The front glass of an underwater lamp has to be held against its seal, and must come out for replacement without loose screws to drop.

Measure forward from the shoulder of the lamp's body, which is 50 mm across. In front of it the body has an M48 x 1 male thread from 2 to 6.8 mm, and on its end face a 1.5 mm O-ring. The glass is a disc, 46.5 mm across and 3 mm thick. When its rear face is 8 mm from the shoulder, the O-ring is squeezed by a fifth, which is what we want every time, whoever tightens it.

The light leaves a 36 mm reflector, whose mouth is 7.7 mm from the shoulder, in a 40 degree cone. None of it should be cut off. The lamp works in sewage under up to 10 m of water and gets knocked against pipe walls. Yearly need: 240.

A screwed ring holds the glass evenly and is a single piece. It is turned from 6061 tube, and the anodised body it joins can be the same alloy, so the thread makes no galvanic pair.

The squeeze mustn't depend on feel, so the ring stops against the body's shoulder. Its inner lip then lies 11 mm out, exactly the 8 mm plus the glass. Water pressure only pushes the glass further onto its seal.

The thread runs 8.5 mm deep, past the end of the body's. Beyond it a 47 mm bore leaves the glass 0.25 mm all round.

The lip is 3 mm thick and opens to 41 mm, so it covers 2.75 mm of the glass's edge. At the ring's front, 14 mm out, the cone of light has grown to 36 + 2 x 6.3 x 0.364 = 40.6 mm and still passes. A 2 mm bevel opens the mouth further. Outside, the ring is 54 mm across with its edges bevelled against knocks.

The model, in OpenSCAD:

```openscad
// Lamp bezel. Screws on M48 x 1 as far as the body's shoulder, where the glass
// squeezes its O-ring by a fifth. z runs forward from the lamp's rear face, so
// the shoulder lies at z = 58.

$fn = 96;

EDGE = 0.5;
LAMP_L = 72;
LAMP_D = 54;
LAMP_SHOULDER = 58;
LAMP_MOUTH_D = 41;
LAMP_THREAD = 48;
LAMP_THREAD_PITCH = 1;
LAMP_FACE = 66;
LAMP_GLASS = [46.5, 3];

BEZEL_THREAD_END = LAMP_FACE + 0.5;

core = LAMP_THREAD - LAMP_THREAD_PITCH;
lip = LAMP_FACE + LAMP_GLASS[1];

module bezel() {
    rotate_extrude()
        polygon([
            [LAMP_THREAD / 2, LAMP_SHOULDER],
            [LAMP_D / 2 - 2 * EDGE, LAMP_SHOULDER],
            [LAMP_D / 2, LAMP_SHOULDER + 2 * EDGE],
            [LAMP_D / 2, LAMP_L - 3 * EDGE],
            [LAMP_D / 2 - 3 * EDGE, LAMP_L],
            [LAMP_MOUTH_D / 2 + 4 * EDGE, LAMP_L],
            [LAMP_MOUTH_D / 2, LAMP_L - 4 * EDGE],
            [LAMP_MOUTH_D / 2, lip],
            [core / 2, lip],
            [core / 2, BEZEL_THREAD_END],
            [LAMP_THREAD / 2, BEZEL_THREAD_END]
        ]);
}

bezel();
```
